Between a 750 W servo motor and the wheel of a robot's forearm drive sits this small gear, 400 a year. The motor shaft is 16 mm in diameter with a 5 mm key and an M5 end thread; it is 34 mm long from its shoulder, the datum. The wheel has 62 teeth of module 1.5 at 20 degrees, lies 63 mm from the shaft's axis and spans 21 to 34 mm from the datum. The housing leaves a 40 mm bore around the part. Torque is 2.4 N m rated and about 7.2 at peak, at up to 4,200 rpm in both directions, in grease. The shop hardens teeth but can't grind them afterwards.

The 63 mm centre distance and module 1.5 fix the count: 2×63/1.5 - 62 = 22 teeth, 36 mm over the tips, which leaves 2 mm in the bore.

At peak the teeth push with 7.2/0.0165 = 436 N. Over 13 mm of contact that bends them with about 436/(13×1.5×0.33) = 68 MPa, little for 16MnCr5. The case is there for wear at 4,200 rpm. Since hardened teeth grow and stay unground, they are hobbed 0.1 mm thin; the bore is ground last.

The teeth are 15 mm wide and overlap the wheel by 1 mm at each end. A 28 mm hub spaces them from the shoulder. It lies below the 29.25 mm root circle, so the hob runs out freely, and it still leaves 3.7 mm over the keyway.

At 35 mm long, the pinion stands 1 mm past the shaft's end, so an end washer clamps it.

The model, in FreeCAD:

```python
"""J4 pinion."""

import math
import FreeCAD as App
import Part
from FreeCAD import Vector


def polar(radius, angle):
    return Vector(radius * math.cos(math.radians(angle)), radius * math.sin(math.radians(angle)), 0)


KEY = {16: (5, 2.3)}  # DIN 6885: width, depth in the hub
J4_MODULE = 1.5
J4_PINION_TEETH = 22


def teeth(module, count, backlash):
    """An involute spur wheel of 20 degrees, with a tooth on +x."""
    pitch = module * count / 2
    base, root, tip = pitch * math.cos(math.radians(20)), pitch - 1.25 * module, pitch + module
    unwound = lambda r: math.tan(math.acos(base / r)) - math.acos(base / r)
    half = lambda r: math.degrees((math.pi * module / 2 - backlash) / (2 * pitch) + unwound(pitch) - unwound(max(r, base)))
    foot, edges = max(base, root), []
    for k in range(count):
        mid = 360 * k / count
        low, high = ([polar(r, mid + s * half(r)) for r in (foot, (foot + tip) / 2, tip)] for s in (-1, 1))
        if foot > root:
            edges.append(Part.makeLine(polar(root, mid - half(root)), low[0]))
        edges.append(Part.Arc(*low).toShape())
        edges.append(Part.Arc(low[2], polar(tip, mid), high[2]).toShape())
        edges.append(Part.Arc(*high[::-1]).toShape())
        if foot > root:
            edges.append(Part.makeLine(high[0], polar(root, mid + half(root))))
        edges.append(Part.makeLine(polar(root, mid + half(root)), polar(root, mid + 360 / count - half(root))))
    return Part.Face(Part.Wire(edges))


def spin(*profile):
    """Revolves a profile of (radius, height) about Z."""
    points = [Vector(0, r, z) for r, z in profile]
    face = Part.Face(Part.makePolygon(points + points[:1]))
    return face.revolve(Vector(0, 0, 0), Vector(0, 0, 1), 360)


BACKLASH = 0.1  # on each wheel: the teeth aren't ground, and grow in hardening
EDGE = 0.5  # chamfer on every turned edge
HUB, BORE = 28, 16
START, END = 20, 35  # the toothed face

# Toothed wheel, with the tips chamfered at both ends by 45 degree cones
tip = J4_MODULE * (J4_PINION_TEETH + 2) / 2
wheel = teeth(J4_MODULE, J4_PINION_TEETH, BACKLASH)
wheel.translate(Vector(0, 0, START))
wheel = wheel.extrude(Vector(0, 0, END - START))
wheel = wheel.common(spin(
    (0, START - 1),
    (tip - EDGE - 1, START - 1),
    (tip + 1, START + EDGE + 1),
    (tip + 1, END - EDGE - 1),
    (tip - EDGE - 1, END + 1),
    (0, END + 1),
))

# Hub
hub = spin((0, 0), (HUB / 2 - EDGE, 0), (HUB / 2, EDGE), (HUB / 2, START), (0, START))
pinion = wheel.fuse(hub).removeSplitter()

# Bore, chamfered at both ends
pinion = pinion.cut(spin(
    (0, -1),
    (BORE / 2 + EDGE + 1, -1),
    (BORE / 2, EDGE),
    (BORE / 2, END - EDGE),
    (BORE / 2 + EDGE + 1, END + 1),
    (0, END + 1),
))

# Keyway
width, depth = KEY[BORE]
pinion = pinion.cut(Part.makeBox(BORE / 2 + depth, width, END, Vector(0, -width / 2, 0)))

result = pinion.removeSplitter()
Part.show(result)
```
